Top rail for the rear guardrail of a raised platform, one a year. Take the joint with the next rail as the datum. From there the rail runs 3150 mm along the rear edge, turns 90 degrees in the horizontal plane, and runs 735 mm along the end.

Posts carry it from below in saddles cut for a round of 33.7 mm. They stand 70, 788, 1506, 2224 and 2942 mm from the datum, then 260 and 700 mm past the corner. At the datum a round peg, 28 mm in diameter, sticks out 40 mm from the next rail and has to enter this one. At the far end a disc, 33.7 mm in diameter, is welded on and closes the tube. People lean on the rail: 300 N per metre, sideways. Hands slide along it, and it is hosed down daily.

The saddles fix the outside at 33.7 mm, and the peg asks for a bore just over 28 mm. Stainless tube with a 2.6 mm wall has a nominal bore of 28.5 mm, which leaves the peg 0.5 mm of play. A wall 10% over size, which tube mills allow, takes 0.52 mm of that, and welded tube has a seam bead inside. So try a 28 mm round in this end, and grind out the first 45 mm of the bore until it slides in.

The longest gap between posts is 718 mm. Taking the whole 215 N at its middle gives 38.7 N m. The section modulus is 1835 mm³, so the stress is 21 MPa.

The corner is one bend with a centre-line radius of 70 mm, not a mitre: there is no weld under the hand and no crevice. The bend begins 70 mm from the corner, while the nearest posts are 208 and 260 mm away, so every saddle holds straight tube. The rail takes about 3855 mm of tube. 304 needs no coating that hands and hosing would wear off.

The part in build123d (millimetres):

```python
"""Rear handrail. The joint with the next rail is at x = 150, y = 4070, and the tube's centre line at z = 0; the rail runs toward +x, then toward -y."""

from build123d import *

FIELD = 1650
REAR_Y = 4070
EDGE_X = 2 * FIELD
RAIL_D = 33.7
RAIL_WALL = 2.6
RAIL_BEND = 70
RAIL_SPLICE_X = 150
REAR_RAIL_END_Y = 3335
REAR_RAIL = [(RAIL_SPLICE_X, REAR_Y), (EDGE_X, REAR_Y), (EDGE_X, REAR_RAIL_END_Y)]
points = REAR_RAIL
d = RAIL_D
wall = RAIL_WALL

with BuildPart() as rail:
    with BuildLine() as path:
        FilletPolyline(*points, radius=RAIL_BEND)
    with BuildSketch(Plane((*points[0], 0), z_dir=Vector(*points[1]) - Vector(*points[0]))):
        Circle(d / 2)
        if wall:
            Circle(d / 2 - wall, mode=Mode.SUBTRACT)
    sweep(path=path.wire())

result = rail.part
```
